The mechanism of a bench machine is pushed in through a 376 × 168 mm window in the case's front wall, which is only 1.5 mm steel and needs a reinforcement behind it, 400 a year. Measured from the window's middle, six M5 screws at x 0 and ±164, z ±92.5 hold the mechanism, whose weight of at most (32 − 10) × 9.81 = 216 N hangs mostly behind the wall. Three things need room right behind the wall: a switch's nut, 11.5 mm over its corners, at x −90, z −92; a belt that passes on the way in at x 24 to 39, up to z 88; and levers and cams that swing at x 58 to 126 on both sides, up to z 89. For the first two the wall's window is itself notched, at x −99 to −81 down to z −98.5 and at x 19 to 44 up to z 91. The wall is flat over 428 mm, from z −115 to 118, and the machine stands indoors.

A thin wall with a large window would bend under a mechanism that hangs behind it, so a closed ring goes round the opening. It is laser-cut from 3 mm DC01, which is (3 / 1.5)³ = 8 times as stiff as the wall's sheet, then spot-welded on and coated with the case.

The ring measures 420 × 224 mm and ends 4 mm short of the wall's rounded corners on each side. Six holes of 6.4 mm take pressed-in M5 nuts, so the mechanism is screwed on from the front alone.

The inner edge follows the window's rectangle except where something needs room. An 18 mm wide notch clears the switch's nut, and one of 25 mm lets the belt pass. Two recesses of 76 mm reach up to z 92, 3 mm above the swinging levers and cams, and still leave a 22 mm strip above them. All these notches have 3 mm corner radii.

CAD program (FreeCAD, mm):

```python
"""Window frame. Spot-welded behind the wall's window: it takes the mechanism's weight, and the nuts for its screws.

Drawn lying flat, with its top face (z = 3) to the wall: x from the window's middle, y up from the bench, 168 below that middle.
The heights of the screws and the switch count from the wire, at y = 138.
"""

import FreeCAD as App
import Part
from FreeCAD import Vector

SIDES = (-1, 1)  # inlet, outlet
CLINCH = {3: (4.2, 6.3, 1.5), 4: (5.4, 7.9, 2), 5: (6.4, 8.7, 2), 6: (8.7, 11, 4)}  # hole, body, height
WINDOW_W, WINDOW_Z, WINDOW_R = 376, (84, 252), 6  # behind the mechanism plate
DOUBLER_W, DOUBLER_Z, DOUBLER_T, DOUBLER_R = 420, (58, 282), 3, 3
CAM_ROOM_X, CAM_ROOM_Z = (52, 128), 260  # in the window's frame, for the swing of each cam and lever
REED_ROOM = (18, 6.5)  # under the window, for the drawer's switch: width, and depth below its axis
BELT_ROOM_X, BELT_ROOM_Z = (19, 44), 259  # over the window, for the cutter's belt on its way in
WIRE_Z = 138
PLATE_SCREW_AT = [(x, z) for z in (-62.5, 122.5) for x in (-164, 0, 164)]
REED_X = -90
REED_Z = (45, -62)


def mid(ends):
    return (ends[0] + ends[1]) / 2


def size(ends):
    return abs(ends[1] - ends[0])


def block(x, y, width, height):
    return Part.makeBox(width, height, DOUBLER_T, Vector(x - width / 2, y - height / 2, 0))


def upright_edges(shape):
    return [e for e in shape.Edges if e.BoundBox.ZLength > DOUBLER_T / 2]


def rounded_block(x, y, width, height, radius):
    box = block(x, y, width, height)
    return box.makeFillet(radius, upright_edges(box))


def window_outline():
    window = rounded_block(0, mid(WINDOW_Z), WINDOW_W, size(WINDOW_Z), WINDOW_R)
    reed_room = rounded_block(REED_X, WINDOW_Z[0], REED_ROOM[0],
                              2 * (WINDOW_Z[0] - WIRE_Z - REED_Z[1] + REED_ROOM[1]), DOUBLER_R)
    belt_room = rounded_block(mid(BELT_ROOM_X), WINDOW_Z[1], size(BELT_ROOM_X),
                              2 * (BELT_ROOM_Z - WINDOW_Z[1]), DOUBLER_R)
    return window.multiFuse([reed_room, belt_room]).removeSplitter()


frame = rounded_block(0, mid(DOUBLER_Z), DOUBLER_W, size(DOUBLER_Z), DOUBLER_R)
frame = frame.cut(window_outline())
for side in SIDES:
    frame = frame.cut(block(side * mid(CAM_ROOM_X), WINDOW_Z[1], size(CAM_ROOM_X), 2 * (CAM_ROOM_Z - WINDOW_Z[1])))
frame = frame.removeSplitter()

# all corners of the cam rooms, at the window's edge too
cam_room_corners = [e for e in upright_edges(frame)
                    if any(abs(abs(e.CenterOfMass.x) - x) < 0.01 for x in CAM_ROOM_X)]
frame = frame.makeFillet(DOUBLER_R, cam_room_corners)

for x, z in PLATE_SCREW_AT:
    frame = frame.cut(Part.makeCylinder(CLINCH[5][0] / 2, DOUBLER_T, Vector(x, WIRE_Z + z, 0)))

result = frame
Part.show(result)
```
